- Stops a robot's elbow at one end of its swing. A second one stops the other end, where everything is mirrored.
- Datum: elbow axis, and the outer face of the reducer's flange.
- Flange: Ø190, clamped by sixteen M8 screws on Ø175. A round barrel of Ø160 rises from it.
- Arm's lug: 28 mm wide, from radius 98 to 121. At the end of travel its centreline stands 48.5° round from one of the flange's screws.
- Between lug and dog goes a cushion 24 × 19 × 16 mm thick, held by one M4 screw at radius 110, 10.5 mm above the flange.
- Height free above the flange: 30 mm up to radius 105, 26 mm beyond it.
- Force: 8.4 kN at the drive's peak, 25 kN in a blow.
- 800 a year.

The reducer's flange already has strong screws at the right radius, so the dog uses three neighbouring ones, made longer. At the drive's peak the direct share of each is 8.4 / 3 = 2.8 kN sideways. But the force passes 55 mm from the middle of the three, and its 8.4 × 55 = 460 N m bring the screw nearest the cushion to about 9 kN, and to 27 kN in a blow. The three must therefore be of class 12.9, with plain shank where dog and flange meet: that shears at about 0.6 × 1200 × 50 = 36 kN, and one of class 8.8 at only 24 kN. The dog's inner edge is an arc of radius 80.1 mm that lies against the barrel and keeps it from turning further about the screws, but it does not relieve the nearest one.

The end face is parallel to the lug's centreline and 30 mm short of it: 14 mm of half lug and 16 mm of cushion. The lug therefore meets the cushion flat.

Both ends are shaped alike and both have the M4 thread. One piece then serves either end of travel, with the cushion screwed to the end that works.

It is milled from C45 flat bar, 20 mm thick, which backs the cushion's full 19 mm.

The model, in OpenSCAD:

```openscad
// J3 dog.

$fn = 96;
eps = 0.01;

OVERRUN = 1.5;  // the elbow (J3) meets its cushion so many degrees past its range
J3_RANGE = 85;

// cycloidal reducer size 40E
UNIT_CIRCLE = 175;
UNIT_COUNT = 16;
UNIT_PILOT = 160;

SCREW_CLEARANCE = 9;  // M8
BUFFER_THREAD = 4;    // M4
BUFFER_PITCH = 0.7;
BUFFER_DRILL = 3.3;
BUFFER_DEPTH = 7;

BUFFER_T = 16;
J3_LUG_HALF = 14;
J3_LUG_TO = 121;
J3_ZERO = 110;
J3_DOG_T = 20;
J3_DOG_ANGLE = 2 * 360 / UNIT_COUNT;
J3_DOG_END = J3_DOG_ANGLE + 90 - J3_RANGE - OVERRUN;
J3_DOG_FACE = J3_LUG_HALF + BUFFER_T;

ARC_STEPS = 24;

function polar(r, angle, at = [0, 0]) = at + r * [cos(angle), sin(angle)];

function dog_corner(side, along, behind = 2) =
    let (p = polar(J3_DOG_FACE + behind, side * (J3_DOG_END - 90), polar(along, side * J3_DOG_END)))
    [p.x, p.y, 2];

// Corners as [x, y, r]; a negative r is a hollow
J3_DOG = [
    dog_corner(-1, 77),
    dog_corner(-1, J3_LUG_TO),
    dog_corner(-1, J3_LUG_TO - 4, 12),
    dog_corner(1, J3_LUG_TO - 4, 12),
    dog_corner(1, J3_LUG_TO),
    dog_corner(1, 77),
    [0, 0, -UNIT_PILOT / 2 - 0.1]
];

// Direction of the normal to the tangent line from corner a to corner b
function tangent_normal(a, b) =
    atan2(b.y - a.y, b.x - a.x) - acos((a.z - b.z) / norm([b.x - a.x, b.y - a.y]));

function positive(angle) = (angle % 360 + 360) % 360;

// Each corner of an outline drawn as an arc, joined by tangent lines
function rounded(outline) =
    let (n = len(outline))
    [
        for (i = [0 : n - 1])
            let (
                c = outline[i],
                come = tangent_normal(outline[(i + n - 1) % n], c),
                go = tangent_normal(c, outline[(i + 1) % n]),
                sweep = positive(go - come) - (c.z < 0 ? 360 : 0)
            )
            for (k = [0 : ARC_STEPS])
                polar(c.z, come + k * sweep / ARC_STEPS, [c.x, c.y])
    ];

module screws() {
    for (k = [-1 : 1])
        rotate(k * 360 / UNIT_COUNT)
            translate([UNIT_CIRCLE / 2, 0, -eps])
                cylinder(d = SCREW_CLEARANCE, h = J3_DOG_T + 2 * eps);
}

// Blind tapped hole, drilled two pitches deeper than its thread
module buffer_thread() {
    translate([0, 0, -eps]) {
        cylinder(d = BUFFER_THREAD, h = BUFFER_DEPTH + eps);
        cylinder(d = BUFFER_DRILL, h = BUFFER_DEPTH + 2 * BUFFER_PITCH + eps);
    }
}

difference() {
    linear_extrude(J3_DOG_T)
        polygon(rounded(J3_DOG));

    screws();

    for (side = [-1, 1])
        rotate(side * J3_DOG_END)
            translate([J3_ZERO, -side * J3_DOG_FACE, J3_DOG_T / 2 + 0.5])
                rotate([side * 90, 0, 0])
                    buffer_thread();
}
```
